At about 15 K, five of these carry charcoal that holds hydrogen in a cryopump. They stack on a cup whose collar is 60 mm inside at its floor and opens by 2° a side over 28 mm; each piece is joined to the one below it, 19 mm higher, and offers the same collar to the next. The inlet lies below. The charcoal, a 2 mm layer, must face away from it, and gas must still reach it from the side. The finished stack slides up over a 50 mm copper station. Stay within the 107 mm shadow of the baffle in front; the surrounding shield's floor is 63 mm above the base of the top piece. Heat has to flow down through the joints. That makes 2,000 pieces a year.

Copper carries the heat, and spinning needs only a simple mandrel for 2,000 a year. The collar repeats the 2° taper. Over one 19 mm step its radius grows by 19 × tan 2° = 0.66 mm, so 0.6 mm sheet nests with a 0.06 mm gap for solder, over about 6 mm of height.

Above the collar a skirt rises outward at 50° to 107 mm across. Its upper face carries the charcoal, out of sight of the inlet. The skirt climbs 26 mm, more than the 19 mm pitch, so its rim also shades the next collar from level rays. Skirts lie 11.6 mm apart, or 9.6 mm over the charcoal, which leaves the gas a way in.

The 54 mm hole passes the station with 2 mm a side. Corners are rounded to 2 mm for spinning. Nickel plating follows once the stack is soldered.

The model, in build123d:

```python
"""Array cone."""

from math import radians, tan
from build123d import *

FIN_T, FIN_CORNER = 0.6, 2
CONE_R = 30
CONE_HOLE = 54
CONE_COLLAR = 28
CONE_TAPER = 2
CONE_SLOPE = 50
CONE_RIM = 53


def cone_line(hole):
    """A tapered collar, which nests in the one below, and a skirt."""
    knee = CONE_R + CONE_COLLAR * tan(radians(CONE_TAPER))
    return [(hole / 2, 0), (CONE_R, 0), (knee, CONE_COLLAR),
            (CONE_RIM, CONE_COLLAR + (CONE_RIM - knee) * tan(radians(CONE_SLOPE)))]


inside = cone_line(CONE_HOLE)
corner = FIN_CORNER
thickness = FIN_T

with BuildPart() as p:
    with BuildSketch(Plane.XZ):
        with BuildLine():
            FilletPolyline(inside, radius=corner)
            offset(amount=thickness, side=Side.RIGHT)
        make_face()
    revolve(axis=Axis.Z)

result = p.part
```
